Three of these bring a motor's phase currents up from a controller's power board to its output socket.

The board is 2 mm thick and has plated holes of 6 mm, 12 mm apart. There is 5 mm of room beneath it. The socket's lugs are 9 mm wide and 1.5 mm thick; their undersides lie 11.5 mm above the board, and each takes an M4 x 10 screw with thread lock from above. A fitter tightens that screw and may undo it again when the socket is changed, so the board joint must not suffer.

Current reaches 130 A for seconds, at up to 100.8 V between neighbours. Volume is 1,800 a year.

The post is a conductor, a spacer and a nut in one. Brass C360 conducts well enough, turns and taps cleanly, and solders well.

The body is 8.5 mm across, 7 mm over its two flats, and 11.5 mm tall, which puts its top at the lug. Neighbours stay 5 mm apart, flat to flat. Around the M4 hole 39 mm2 of brass is left, and the pin below has 26 mm2: at most 130 / 26 = 5 A/mm2, and a loss of about 0.4 W at peak.

A 5.8 mm pin, 3.5 mm long, passes the 6 mm hole and stands 1.5 mm out below for the solder fillet. The shoulder above it takes the driver's push. If nothing holds the post, the screw's twist goes into the solder: at 1.5 N m, 1,500 / 2.9 / 36 = 14 MPa, so the torque must be limited. That serves for tightening only. Thread lock may take more to break loose, and at 3 N m the solder would see 29 MPa, about what it can bear. A round post would give no hold against this, and the board joint wouldn't be safe when the socket is changed. So the body has two flats along its length, by which a slim spanner holds it whenever the screw is turned. The posts must be soldered in with their flats facing each other. That leaves 12 - 7 = 5 mm between them, so the spanner's jaws may be 4 mm wide at most, which is narrower than usual. The logic board lies over the way in and comes off first.

The threaded hole is 11 mm deep and blind. It takes the 8.5 mm of screw that reaches past the lug, and solder can't run up into it from below.

CAD program (CadQuery, mm):

```python
"""Phase post."""

import cadquery as cq

POST_D = 8.5
POST_FLATS = 7  # across the two flats, for a slim spanner
POST_H = 11.5
POST_PIN_D = 5.8
POST_PIN_L = 3.5
POST_THREAD = 11

POST_PROFILE = [(POST_PIN_D / 2 - 0.3, -POST_PIN_L), (POST_PIN_D / 2, 0.3 - POST_PIN_L), (POST_PIN_D / 2, 0), (POST_D / 2, 0), (POST_D / 2, POST_H)]

post = (
    cq.Workplane("XZ")
    .polyline([(0, -POST_PIN_L), *POST_PROFILE, (0, POST_H)])
    .close()
    .revolve(360, (0, 0, 0), (0, 1, 0))
    .intersect(cq.Workplane("XY").box(2 * POST_D, POST_FLATS, 4 * POST_H))  # the flats face the neighbours, which stand along Y
    .faces(">Z")
    .workplane(origin=(0, 0, POST_H))
    .hole(4, POST_THREAD)
)

result = post
```
